- What it does: carries two charging contacts at the tip of a small arm that slides out of a robot's tail to meet a dock.
- Datum: the arm's middle line. Two live guide rods lie 42 mm to either side. Each is 9.9 mm thick and ends in a neck of 7.9 mm, 16 mm long, with an M5 thread in its end.
- Each contact is a block of 22 × 28 mm that must bear metal to metal on its rod's end. The circuit is 36 V and 10 A, and the two sides must stay insulated.
- An actuator rod, 9.9 mm thick with an M5 thread in its end, pushes on the middle line with 150 N.
- Rain, dust and sun.
- Quantity: 120 a year.

The piece has to join three metal rods without connecting them, so it is a solid block of acetal, which insulates and takes up little water. It is milled from black, UV-stabilised plate, as plain white acetal chalks and cracks in the sun.

The thickness is 15.8 mm, +0/−0.1, a little less than the 16 mm of the rods' necks. With its shoulder against the back, each rod's end then stands 0.2 to 0.3 mm proud of the front, and the contact is screwed straight onto it. The neck holes are 8 mm.

A full 16 mm would leave nothing for tolerance. A block milled 0.1 mm too thick, or one that is 40 °C warmer and so 0.07 mm thicker, would hold the contact off its rod, and the 10 A would then have to find their way through the screw. At 15.8 mm the block has 0.2 to 0.3 mm of play between shoulder and contact, which does no harm. Warmth takes 0.07 mm of it, and at least 0.13 mm is left for a neck that is turned short.

In the middle, a socket 10 mm wide and 4 mm deep centres the actuator rod, and a 5.5 mm hole takes its screw. With 75 N at each contact the middle bends by 75 × 42 = 3,150 N mm. Over about 1,100 mm³ that is 3 MPa, little for acetal.

The outline of 110 × 36 mm reaches 2 mm past the contacts at the ends and 4 mm above and below. The corners are rounded to 6 mm.

CAD program (FreeCAD, mm):

```python
"""Arm head."""

import FreeCAD as App
import Part
from FreeCAD import Vector

CLEAR = {3: 3.4, 4: 4.5, 5: 5.5, 6: 6.6}
ARM_ROD = 10
ARM_ROD_X = 42
ARM_NECK = 8
ARM_HEAD = (110, 36, 15.8)  # thickness +0/-0.1: less than the rods' 16 mm necks, so that the contacts bear on the rods


def block(size, radius):
    length, width, height = size
    box = Part.makeBox(length, width, height, Vector(-length / 2, -width / 2, 0))
    corners = [e for e in box.Edges if abs(e.BoundBox.ZLength - height) < 0.01]
    return box.makeFillet(radius, corners)


def holes(points, d, depth):
    """Round holes, from the bottom face inward."""
    return [Part.makeCylinder(d / 2, depth, Vector(x, y, 0)) for x, y in points]


ARM_RODS = [(-ARM_ROD_X, 0), (ARM_ROD_X, 0)]
ARM_SOCKET = 4  # how deep the push rod stands in the head

head = block(ARM_HEAD, 6)
t = ARM_HEAD[2]
for hole in (
    holes(ARM_RODS, ARM_NECK, t)
    + holes([(0, 0)], CLEAR[5], t)
    + holes([(0, 0)], ARM_ROD, ARM_SOCKET)
):
    head = head.cut(hole)

result = head.removeSplitter()
Part.show(result)
```
